This is the end closure of a rover's electronics housing. All high-voltage connectors sit on it, and the electronics tray hangs from it. Sea water outside at 1.5 MPa; 20 a year.

Datum: the tube's end face, on its axis, y up.

- Tube: 110 mm outside. Its bore is 101.4 mm to 8.8 mm deep, then 100 mm from 10.8 to 25 mm. Three radial M4 screws enter 6 mm in, at 90, 210 and 330°.
- Connectors: one tether socket (5/8-18 UNF, 22 mm sleeve) and four thruster sockets (7/16-20 UNF, 18 mm sleeves). All stems are 14 mm long. Leave room for fingers.
- Tray: two M4 screws at x = ±12, y = 1 mm. It brings 34 W of heat. Its foot stands on the cap's floor, 44 mm wide and from y = -14 to 8 mm; its plate is 70 mm wide, from y = -14 to -6 mm.
- Earth: two M4 and four M3 studs inside.
- One zinc anode outside, on an M5 screw.

The cap must come out without damage after months in the sea.

The cap is turned from 6061, which seals well and passes the tray's 34 W to the sea. The ports are then drilled and tapped. The cap is hard anodised against the sea. That layer insulates: anodised all over, the earth tags and the anode might have no contact with the metal. So round pads are masked before anodising, 8 mm in diameter at each M3 stud, 10 mm at each M4 earth stud and 28 mm under the 26 mm anode, and all blind threads are plugged. A pad smaller than the anode would leave it standing on the layer's rim, about 0.02 mm clear of the metal. The zinc guards the 1 mm of bare metal that shows round it.

The floor is 14 mm thick because the connector stems are 14 mm long. Pressure alone asks less: with the cap free to tilt where its flange lands, at 52 mm radius, 1.24 × 1.5 × 52² / 14² is about 26 MPa. Three times that beside the holes is 77 MPa, and 6061-T6 yields at 240. All inner studs and the anode's thread are blind, so only the connectors pierce the floor.

The 110 mm flange lands on the tube and takes the pressure, about 12 kN over the 100 mm bore. Two O-rings sit in a 99.85 mm spigot. The radial screws enter a wider step outside the rings, so they can't leak or nick them.

The tether socket is 30 mm above the centre and the thruster sockets lie on a 32 mm radius. Centres are at least 36 mm apart, which leaves about 18 mm for fingers. A 2.5 mm groove under the flange takes two levers to draw the cap. The radial screws and the anode's are stainless in wet aluminium threads and would seize, so they go in with marine anti-seize grease.

The part in CadQuery (millimetres):

```python
"""Rear cap. z = 0 is its outer face and z runs into the tube, whose end face lies at z = 8."""

import math
import cadquery as cq

LEAD_IN = 0.5
SLIP = 0.05
SEAL_PLAY = 0.15  # of a spigot in its seal bore; hard anodising takes 0.08 of it
COARSE = {3: 0.5, 4: 0.7, 5: 0.8}
GROOVE = {1.5: (1.2, 2), 2.5: (2, 3)}  # O-ring cord: depth from the bore and width, for 20% squeeze
CONNECTORS = {  # stem
    "Tether": 15.88,  # 5/8-18 UNF
    "Thruster": 11.11,  # 7/16-20 UNF
}
HULL_D = 110
HULL_SEAL = 100
CAP_FLANGE, CAP_L, CAP_FLOOR, CAP_ROOM, CAP_SCREW_Z, CAP_RINGS, CAP_SCREWS = 8, 32, 14, 78, 14, (21, 27), (90, 210, 330)
HULL_MOUTH, HULL_MOUTH_Z = 101.4, 16.5  # wider than the O-rings, so that the screw holes can't nick them
PRY_GROOVE = (105, 2.5)  # under each cap's flange, for two levers
PORT_R = 32
REAR_RING = {"port thruster": 15, "starboard thruster": 165, "side thruster": 235, "lift thruster": 305}
TETHER_AT = (0, 30)  # all that carries 165 V is on the rear cap
TRAY_SCREWS = [(-12, 1), (12, 1)]
EARTH_AT = [(19, 21), (-19, 21)]
THRUSTER_EARTHS = {"port thruster": (6.5, 13.5), "starboard thruster": (-6.5, 13.5), "lift thruster": (5, -33), "side thruster": (-5, -33)}  # stud


def ring_groove(bore, z, cord, play=SEAL_PLAY):
    """Rows of an O-ring groove in a spigot that enters that bore, with z rising."""
    depth, width = GROOVE[cord]
    return [(bore - play, z - width / 2), (bore - 2 * depth, z - width / 2), (bore - 2 * depth, z + width / 2), (bore - play, z + width / 2)]


def section(*rows):
    """Half the section of a turned piece, through (diameter, z) rows, revolved about z."""
    return cq.Workplane("XZ").polyline([(d / 2, z) for d, z in rows]).close().revolve(360, (0, 0), (0, 1))


def polar(r, angle, z=0):
    return (r * math.cos(math.radians(angle)), r * math.sin(math.radians(angle)), z)


def tapped_hole(at, along, d, depth):
    """The cutter of a blind tapped hole. It has its full size to depth, and the drill goes on beyond."""
    drill_d = d - COARSE[d]
    drill_depth = depth + 2 * COARSE[d]
    cutter = section((0, 0), (d, 0), (d, depth), (drill_d, depth), (drill_d, drill_depth), (0, drill_depth + 0.3 * drill_d))
    return cutter.val().moved(cq.Location(cq.Plane(origin=at, normal=along)))


def floor_holes(spots, d=4, depth=8.5):
    return [tapped_hole((x, y, CAP_FLOOR), (0, 0, -1), d, depth) for x, y in spots]


CAP_RIM_HOLES = [tapped_hole(polar(HULL_MOUTH / 2, a, CAP_SCREW_Z), polar(-1, a), 4, 7) for a in CAP_SCREWS]
ANODE_HOLE = tapped_hole((0, 0, 0), (0, 0, 1), 5, 9.5)
EARTH_STUD_HOLES = floor_holes(THRUSTER_EARTHS.values(), 3, 6.5)
# Masked from the hard anodising: pads of 8 diameter at the M3 studs, 10 at EARTH_AT and 28 under the anode, and all blind threads
holes = [ANODE_HOLE] + floor_holes(TRAY_SCREWS + EARTH_AT) + EARTH_STUD_HOLES

spigot, pilot, (neck, pry) = HULL_SEAL - SEAL_PLAY, HULL_MOUTH - SEAL_PLAY - SLIP, PRY_GROOVE
step = [(HULL_D, CAP_FLANGE - pry), (neck, CAP_FLANGE - pry), (neck, CAP_FLANGE), (pilot, CAP_FLANGE), (pilot, HULL_MOUTH_Z), (spigot, HULL_MOUTH_Z)]
grooves = [row for z in CAP_RINGS for row in ring_groove(HULL_SEAL, z, 2.5)]
part = section(
    (0, 0),
    (HULL_D - 2, 0),
    (HULL_D, 1),
    *step,
    *grooves,
    (spigot, CAP_L - 1),
    (spigot - 2, CAP_L),
    (CAP_ROOM + 2 * LEAD_IN, CAP_L),
    (CAP_ROOM, CAP_L - LEAD_IN),
    (CAP_ROOM, CAP_FLOOR),
    (0, CAP_FLOOR),
)

thruster_ports = (
    cq.Workplane("XY")
    .pushPoints([polar(PORT_R, a)[:2] for a in REAR_RING.values()])
    .circle(CONNECTORS["Thruster"] / 2)
    .extrude(CAP_FLOOR)
)
tether_port = cq.Workplane("XY").center(*TETHER_AT).circle(CONNECTORS["Tether"] / 2).extrude(CAP_FLOOR)
part = part.cut(thruster_ports).cut(tether_port)

for hole in CAP_RIM_HOLES + holes:
    part = part.cut(cq.Workplane(obj=hole))

result = part
```
